The height sensor of a toy drone measures air pressure, and gusts from the rotors or light on its port upset the reading. We need something between it and the roof that calms the air but still lets slow pressure changes through.

The sensor is 2.5 x 2 mm and stands 1 mm above its circuit board. Right over it the roof has a cross of two ribs, each 5 mm long and 1.1 mm wide, whose tips end 4 mm above the board. The roof is put on last, from above, so the piece must travel with it and touch down blind. It must not press hard on the sensor or leave anything on its port. Indoor and dry outdoor use. Quantity: 200,000 a year.

Air must seep through while gusts and light are held back, which is what black open-cell foam does; a pale one would let light through to the port. It also takes up height errors with little force.

The pad is a plain 5 mm square, die-cut from sheet, with corners rounded at 0.8 mm. It matches the span of the ribs, and covers the sensor with more than 1 mm to spare on each side, so a small error when the roof closes does not uncover the port.

At 4 mm thick it just fills the space between ribs and board. Over the sensor only 3 mm is left, so the foam is squeezed there by 1 mm, a quarter of its thickness, and closes round the sensor's sides.

Tape on the upper face holds it to the ribs. The lower face stays dry, so no adhesive reaches the port.

The part in CadQuery (millimetres):

```python
"""Foam pad."""

import cadquery as cq

FOAM_PAD = (5, 4, 0.8)

result = (
    cq.Workplane("XY")
    .rect(FOAM_PAD[0], FOAM_PAD[0])
    .extrude(FOAM_PAD[1])
    .edges("|Z")
    .fillet(FOAM_PAD[2])
)
```
